Each end of a double-acting piston group needs one seal that holds air from its own side only.

- The bore is 20 mm, H11. Along its top a strip of hard polyurethane completes the circle, so the seal crosses two fine joints in the surface.
- The groove has a 14 mm root and is 3.5 mm wide. The piston beside it is 19 mm in diameter.
- Air at up to 8 bar, with cushion peaks of 15. The seal should work from low pressure upward with little friction, since the whole thrust at 6 bar is only 188 N.
- Speed up to 1 m/s, with filtered air and light grease, 5 to 60 °C.
- It is stretched over the piston by hand.
- 6,000 a year.

Pressure comes from one side only, so a cup with two lips suits better than a squeezed ring: the air itself presses the lips out, and friction stays low when the pressure is low.

Both lips are 0.65 mm thick at their tips and stand 0.3 mm past the faces they seal on. Free, the seal measures 20.6 mm outside and 13.4 mm inside at the lips. That preload starts the seal, and the thin outer lip can follow the joints beside the strip.

The heel clears bore and root by 0.1 mm at its back face only: its flanks slope, meet both after 0.75 mm, and stand 0.08 mm past them where the V begins. It is solid for 1.35 mm, so it bridges the 0.5 mm gap beside the piston. At 3 mm long, the seal has 0.5 mm of room in its groove. NBR stands the grease and stretches over the piston. The mould parts at the lips' ends, away from the heel.

The model, in CadQuery:

```python
"""Piston seal."""

import cadquery as cq

BORE = 20
SEAL_ROOT = 14
SEAL_L = 3
CUP_LIP_T, CUP_SQUEEZE = 0.65, 0.3  # each lip of a cup seal is drawn so far into the face that it seals on


def cup_hollow(inner, outer, length):
    """The V between a cup seal's lips, as (r, z)."""
    middle, lip = (inner + outer) / 4, CUP_LIP_T - CUP_SQUEEZE
    return [(outer / 2 - lip, length), (middle + 0.2, 0.45 * length), (middle - 0.2, 0.45 * length), (inner / 2 + lip, length)]


def cup_section(inner, outer, length):
    """Heel at z = 0; the lips face the air that they hold."""
    r, big = inner / 2, outer / 2
    return [(r + 0.1, 0), (big - 0.1, 0), (big + CUP_SQUEEZE, length), *cup_hollow(inner, outer, length), (r - CUP_SQUEEZE, length)]


PISTON_SEAL = (SEAL_ROOT, BORE, SEAL_L)

result = (
    cq.Workplane("XZ")
    .polyline(cup_section(*PISTON_SEAL))
    .close()
    .revolve(360, (0, 0, 0), (0, 1, 0))
)
```
